Sheet for the stator core of a three-phase motor with a ten-pole magnet rotor. At 5,000 rpm the field alternates at 417 Hz, so iron loss matters.

- The finished core is 76 mm long and goes into a round aluminium seat with a shrink fit, at 50 mm diameter.
- The rotor is 29.2 mm in diameter and needs 0.4 mm of running gap.
- Twelve coils, one to a tooth, are wound in place by a needle 1.2 mm wide that enters from the bore. Insulation narrows each entry by 0.5 mm a side.
- A pin 2.02 mm wide, with its tip at radius 24.1, sets the core's angle from below.
- Sheets must hold together without welds that short them.
- Enough for 5,000 cores a year.

At 417 Hz thin sheet pays, so this is M270-35A at 0.35, 217 to a core. That is over a million a year, which justifies a progressive die. The strip comes coated with bonding varnish, so the core cures solid without welds.

The bore is 30 and the outside 50. Teeth are 3.5 wide with parallel sides, each gathering the field of a 7.85 pitch. Each side of the yoke carries half a tooth's flux and so needs 1.75; at its thinnest, behind the middle of a slot, it has 1.8. The slots get the rest of the ring.

The slot mouth is 2.4, which leaves 1.4 between the insulation for the 1.2 needle. Slot corners are rounded to 0.4 so that a folded liner lies against them. A notch 2.1 wide, with its floor at 23.8, takes the pin with 0.3 to spare at the tip.

CAD program (CadQuery, mm):

```python
"""Lamination."""

from math import cos, radians, sin, tan
import cadquery as cq

NOTCH_W = 2.1
NOTCH_FLOOR = 23.8
STATOR_D = 50
STATOR_BORE = 30
SHEET = 0.35
SLOTS, TOOTH_W, TIP_AT, YOKE_AT, SLOT_MOUTH = 12, 3.5, 15.7, 22.4, 2.4
SLOT_ANGLE = 360 / SLOTS
SLOT_SLOPE = tan(radians(SLOT_ANGLE / 2))
LINER_T = 0.2
TIP_R = 0.2
SLOT_R = 2 * LINER_T


def polar(r, angle):
    return r * cos(radians(angle)), r * sin(radians(angle))


def both_sides(half):
    """A slot's outline (x, y, radius) from the half beside the tooth on +x, mirrored in the slot's middle."""
    c, s = polar(1, SLOT_ANGLE)
    return half + [(x * c + y * s, x * s - y * c, r) for x, y, r in half[-2::-1]]


def slot_side(x, gap):
    """At x along a tooth, the edge of a gap that lies about the slot's middle."""
    return x * SLOT_SLOPE - gap / 2 / cos(radians(SLOT_ANGLE / 2))


def slot_outline():
    edge = lambda x: (x, slot_side(x, SLOT_MOUTH))
    return both_sides([(*edge(STATOR_BORE / 2 - 2), 0), (*edge(TIP_AT), TIP_R), (TIP_AT, TOOTH_W / 2, SLOT_R), (YOKE_AT, TOOTH_W / 2, SLOT_R), (YOKE_AT, YOKE_AT * SLOT_SLOPE, SLOT_R)])


def notch_outline(out):
    """The key notch behind the lowest tooth, open to the radius out."""
    return [(-NOTCH_W / 2, -out, 0), (NOTCH_W / 2, -out, 0), (NOTCH_W / 2, -NOTCH_FLOOR, TIP_R), (-NOTCH_W / 2, -NOTCH_FLOOR, TIP_R)]


def rounded_prism(corners):
    prism = cq.Workplane("XY").polyline([c[:2] for c in corners]).close().extrude(SHEET)
    for x, y, r in corners:
        if r:
            prism = prism.edges(cq.selectors.NearestToPointSelector((x, y, SHEET / 2))).fillet(r)
    return prism


slot = rounded_prism(slot_outline())
notch = rounded_prism(notch_outline(STATOR_D / 2 + 1))

sheet = cq.Workplane("XY").circle(STATOR_D / 2).circle(STATOR_BORE / 2).extrude(SHEET)
for i in range(SLOTS):
    sheet = sheet.cut(slot.rotate((0, 0, 0), (0, 0, 1), i * SLOT_ANGLE))

result = sheet.cut(notch)
```
